The lever turns a small motor's swing into that of a cowl that steers a pool robot's jet. All sizes are from the motor shaft's axis and the face of its seal.

- Shaft: 6 mm with one flat, 5 mm across it. The flat part ends 8.5 mm in front of the seal, with an M3 thread in the end.
- Output: a 5 mm steel pin, parallel to the shaft, reaching 11 mm in front of the seal. It moves on a 24 mm radius about an axis 68 mm above the shaft, 35 degrees to each side of its lowest point.
- In deep water that axis can shift by 1 mm up or down.
- Torque 0.3 N m, 0.6 at peak.
- Free space: 25 mm to each side, 63 mm upward.

It works under water, unlubricated. Quantity: 60,000 a year.

The pin's distance from the shaft changes from 44 mm at the middle to 50.3 mm at full swing, so it needs a slot. The slot's end centres lie at 41 and 52.3 mm, which leaves 2 mm or more beyond the travel for the 1 mm shift. It is 5.25 mm wide, for free running with little backlash.

Acetal slides on steel without grease and hardly swells in water. The force is 0.6/0.044 = 14 N, so a 4 mm plate, 14 mm wide, is ample. A 2 mm deep pocket between hub and slot saves material and evens the wall.

The hub is 13 mm across and reaches back to 0.5 mm from the seal. The shaft's flat end sits 8 mm deep in it, with a close fit over the last 4 mm. A 2.5 mm web closes the bore, and an M3 screw through it draws the lever onto the shaft.

The model, in CadQuery:

```python
"""Selector lever. z points forward from the plate's rear face, which lies 7 mm in front of the seal; y points up from the shaft's axis. The slot has room for the cowl's axis to shift in deep water."""

import math
import cadquery as cq

FINE_DRAFT = 0.6
CLEAR = {4.2: 4.6, 4: 4.5, 3.5: 3.9, 3: 3.4, 2.9: 3.3}
PIN_PLAY = 0.25
SELECTOR_Z = 108
SELECTOR_SEAL_Y = -21.5
COWL_Z = 176
CRANK_R = 24
COWL_TURN = 35
LEVER_Y, LEVER_T = -28.5, 4


def sin(a):
    return math.sin(math.radians(a))


def cos(a):
    return math.cos(math.radians(a))


def tan(a):
    return math.tan(math.radians(a))


def flatted(d, over_flat, z):
    """A shaft's section with one flat."""
    flat = over_flat - d / 2
    half = math.sqrt(d * d / 4 - flat ** 2)
    return (
        cq.Workplane("XY", origin=(0, 0, z))
        .moveTo(flat, half)
        .threePointArc((-d / 2, 0), (flat, -half))
        .close()
        .val()
    )


def flatted_bore(d, over_flat, mouth, floor):
    """The hole for such a shaft: drafted from its mouth, and close over the last 4 mm."""
    sections = (
        (mouth, 0.05 + 2 * (floor - 4 - mouth) * tan(FINE_DRAFT)),
        (floor - 4, 0.05),
        (floor, 0.05),
    )
    return cq.Workplane(
        obj=cq.Solid.makeLoft([flatted(d + play, over_flat + play, z) for z, play in sections], True)
    )


LEVER_SHAFT_END = LEVER_Y - LEVER_T + 2.5

near = COWL_Z - CRANK_R - SELECTOR_Z
far = math.hypot(CRANK_R * sin(COWL_TURN), COWL_Z - CRANK_R * cos(COWL_TURN) - SELECTOR_Z) + 2
slot = (5 + PIN_PLAY) / 2

# Arm with the crank pin's slot
lever = (
    cq.Workplane("XY")
    .moveTo(0, far / 2)
    .slot2D(far + 14, 14, 90)
    .moveTo(0, (near - 3 + far) / 2)
    .slot2D(far - (near - 3) + 2 * slot, 2 * slot, 90)
    .extrude(LEVER_T)
)

# Hub, with the screw's hole and the shaft's bore
hub = cq.Workplane("XY").circle(13 / 2).extrude(-(SELECTOR_SEAL_Y - 0.5 - LEVER_Y), taper=FINE_DRAFT)
lever = (
    lever.union(hub)
    .faces(">Z")
    .workplane(origin=(0, 0, 0))
    .hole(CLEAR[3])
    .cut(flatted_bore(6, 5, LEVER_Y - SELECTOR_SEAL_Y, LEVER_Y - LEVER_SHAFT_END))
)

# Pocket in the arm's front
pocket = (
    cq.Workplane("XY", origin=(0, (9 + near - 8) / 2, 5))
    .placeSketch(cq.Sketch().rect(2 * 4.4, near - 8 - 9).vertices().fillet(2))
    .extrude(-3, taper=3)
)

result = lever.cut(pocket)
```
